Close the left side of a quadcopter's body against grass and knocks, yet let cooling air reach the circuit boards. No screws: the body's plates should hold the panel.

Datum: the body's centre at ground level, x left, y toward the tail, z up, in mm.
- Bottom plate: top face at z = 6.5, with a 2.0 hole, 2 deep, at (14, 110).
- Deck: z = 12.5 to 15.5, with a 2.0 hole at (12.7, −60).
- Roof: underside at z = 35.5, with 2.0 holes at (12.7, −28), (12.7, 48) and (12.7, 104). Its edge is at x = 15.3 between y = −50 and 25.
- Boards reach x = 19.5 between y = −24 and 24, at z = 20.
- Between y = −18 and 18, the bottom plate, the deck and the arms' roots stay within x = 20.5.
- Arms leave between |y| = 25 and 45, below the deck. Motor leads cross above it, up to z = 19.
- A USB socket faces out at x = 22, y = −3.5, z = 28.6. A plug must go right in.

10,000 a year.

The panel is a long thin skin that must take knocks, so I mould it in polycarbonate, 1.2 mm thick.

Five pegs hold it: two point down into the lower plates and three point up into the roof. Once the roof is on, the panel can't come off. The pegs are 1.7 mm across in 2 mm holes and 1.6 mm long, and stand on small shelves that reach in from the wall. The shelves taper by 4 degrees, so the mould's halves can shut against each other there.

The wall bulges outward round the boards. At the USB socket its face is at x = 22, flush with the mouth, and a 10 × 5.4 mm window lets the plug in.

The lower edge rises to about z = 21 over both arms. That clears the leads, and the rest of each opening lets the air in. Two slanted slots add a little more. Four shallow grooves mark the outside near the tail.

The part in build123d (millimetres):

```python
"""Left panel."""

import math
from build123d import *

ARM_T = 6
PLATE_T = 3
BAY_H = 20
Z_BOTTOM = 3.5
Z_ARM = Z_BOTTOM + PLATE_T
Z_MIDDLE = Z_ARM + ARM_T
Z_DECK = Z_MIDDLE + PLATE_T
Z_TOP = Z_DECK + BAY_H
SHUT_OFF = 4  # degrees: the edges of the shelves lean, so that the mould's halves shut at an angle there
PANEL_T, PANEL_SPAN, PANEL_LUG = 1.2, (0, 42), 37.8
PANEL_STATIONS = [(-78, 17.2, 17.2), (-56, 17.3, 18.8), (-40, 18, 21.5), (-21, 18.2, 24.8), (-16, 19.6, 27.2), (6, 19.6, 27.2), (30, 18.3, 22.6),
                  (46, 18.7, 19.3), (54, 19.4, 20.2), (88, 19.4, 20.2), (96, 18, 18), (132, 18, 18)]
PANEL_EDGE = [(-70.5, 21.5, 1), (-67.5, 19, 1), (-64.5, 19, 0.5), (-64.5, Z_DECK, 0), (-47, Z_DECK, 0), (-43.5, 21, 1.5), (-23, 21, 2), (-18.5, 17, 2),
              (-17.5, 10, 2), (-8, 7.3, 3), (2, 8.5, 3), (10, 14, 3), (17, 21.5, 2), (42, 21.5, 2), (47, 16, 2), (47, Z_ARM, 0), (66, Z_ARM, 0), (67, 10, 0.5),
              (85, 10, 0.5), (86, Z_ARM, 0), (124, Z_ARM, 0), (127, 11, 2), (127, 26, 0.5), (121.4, 26.5, 4.5), (121.4, Z_TOP, 0.5), (17.5, Z_TOP, 0.5), (17, PANEL_LUG, 0.3),
              (13.5, PANEL_LUG, 1), (9, 36, 3), (-10, 36, 1),
              (-12, 37.5, 0.5), (-20, Z_TOP, 3), (-64.5, Z_TOP, 0), (-64.5, 31, 0.5), (-67.5, 31, 1), (-70.5, 28.5, 1)]
USB_Y, USB_Z, USB_WINDOW = -3.5, 28.6, (10, 5.4)
PANEL_HOLES = (((84, 25), 2), ((84, 18.2), 1.2), ((86.5, 18.2), 1.2))
PANEL_VENTS = (((-55.3, 23.5), 7.5, 1.2, 32), ((-9.3, 17.5), 7.5, 2.4, 40))  # place, length, width, slant
GROOVES, GROOVE_W, GROOVE_DEPTH, GROOVE_SLANT = (((115, 13.8), 7), ((122.8, 19.4), 6), ((122, 12), 8), ((116.5, 27.6), 8)), 0.9, 0.3, 48
PEG_D = 1.7
PEG_L = 1.6
SHELF_W = 3.6
SHELF_T = 1.3
SHELF_OUT = 24
PEGS = [(12.7, -60, Z_DECK, -1), (14, 110, Z_ARM, -1), (12.7, -28, Z_TOP, 1), (12.7, 48, Z_TOP, 1), (12.7, 104, Z_TOP, 1)]
ON_BASE = (Align.CENTER, Align.CENTER, Align.MIN)
HANGING = (Align.CENTER, Align.CENTER, Align.MAX)
SIDES = (1, -1)


def outline(corners):
    """A face in XY inside the corners (x, y, radius)."""
    points, turns = [Vector(c[0], c[1]) for c in corners], []
    for k, p in enumerate(points):
        back, on = (points[k - 1] - p).normalized(), (points[(k + 1) % len(points)] - p).normalized()
        half, r = math.radians(back.get_angle(on)) / 2, corners[k][2] if len(corners[k]) > 2 else 0
        turns.append((p + back * r / math.tan(half), p + (back + on).normalized() * (r / math.sin(half) - r), p + on * r / math.tan(half)) if r else (p,))
    edges = []
    for turn, following in zip(turns, turns[1:] + turns[:1]):
        edges += [Edge.make_three_point_arc(*turn)] if len(turn) > 1 else []
        edges += [Edge.make_line(turn[-1], following[0])] if (turn[-1] - following[0]).length > 1e-5 else []
    face = Face(Wire(edges))
    return face if face.normal_at().Z > 0 else -face


def panel_skin(depth, inner=None):
    """What lies between the panel's outer face moved in by depth, and the face moved in by inner."""
    low, high = PANEL_SPAN
    inner = depth + PANEL_T if inner is None else inner
    return [Face(Wire.make_polygon([(bottom - depth, y, low), (top - depth, y, high), (top - inner, y, high), (bottom - inner, y, low)])) for y, top, bottom in PANEL_STATIONS]


def shelf_sections(peg, beyond=False):
    """Sections of the drafted shelf that carries a peg, at the peg and outside the wall; or of the room beyond it, in which the peg stands."""
    x, y, z, way = peg
    flare = (SHELF_OUT - x) * math.tan(math.radians(SHUT_OFF))
    ends = ((x, SHELF_W, z, SHELF_T - 0.2, PEG_L + 1), (SHELF_OUT, SHELF_W + 2 * flare, z - way * 0.15, SHELF_T + 0.2, PEG_L + 1 + flare))
    return [Plane.YZ.offset(at) * outline([(y - w / 2, face), (y + w / 2, face), *[(y + side * w / 2, z + way * room if beyond else face - way * t) for side in SIDES]])
            for at, w, face, t, room in ends]


side = 1

with BuildPart() as shelves:
    for peg in PEGS:
        loft(shelf_sections(peg), ruled=True)
    loft(panel_skin(PANEL_T / 2, -10), ruled=True, mode=Mode.SUBTRACT)
with BuildPart() as panel:
    loft(panel_skin(0), ruled=True)
    extrude(Plane.YZ * outline(PANEL_EDGE), 40, mode=Mode.INTERSECT)
    add(shelves.part)
    for peg in PEGS:
        x, y, z, way = peg
        loft(shelf_sections(peg, beyond=True), ruled=True, mode=Mode.SUBTRACT)
        with Locations((x, y, z - way * (SHELF_T - 0.3))):
            Cylinder(PEG_D / 2, PEG_L + SHELF_T - 0.3, align=ON_BASE if way > 0 else HANGING)
    with BuildSketch(Plane.YZ):
        with Locations((USB_Y, USB_Z)):
            RectangleRounded(*USB_WINDOW, 1)
        for place, d in PANEL_HOLES:
            with Locations(place):
                Circle(d / 2)
        for place, *slot in PANEL_VENTS:
            with Locations(place):
                SlotOverall(*slot)
    extrude(amount=40, mode=Mode.SUBTRACT)
    with BuildSketch(Plane.YZ.offset(PANEL_STATIONS[-1][1] - GROOVE_DEPTH)):
        for place, length in GROOVES:
            with Locations(place):
                SlotOverall(length, GROOVE_W, GROOVE_SLANT)
    extrude(amount=PANEL_T, mode=Mode.SUBTRACT)
    if side < 0:
        mirror(about=Plane.YZ, mode=Mode.REPLACE)

result = panel.part
```
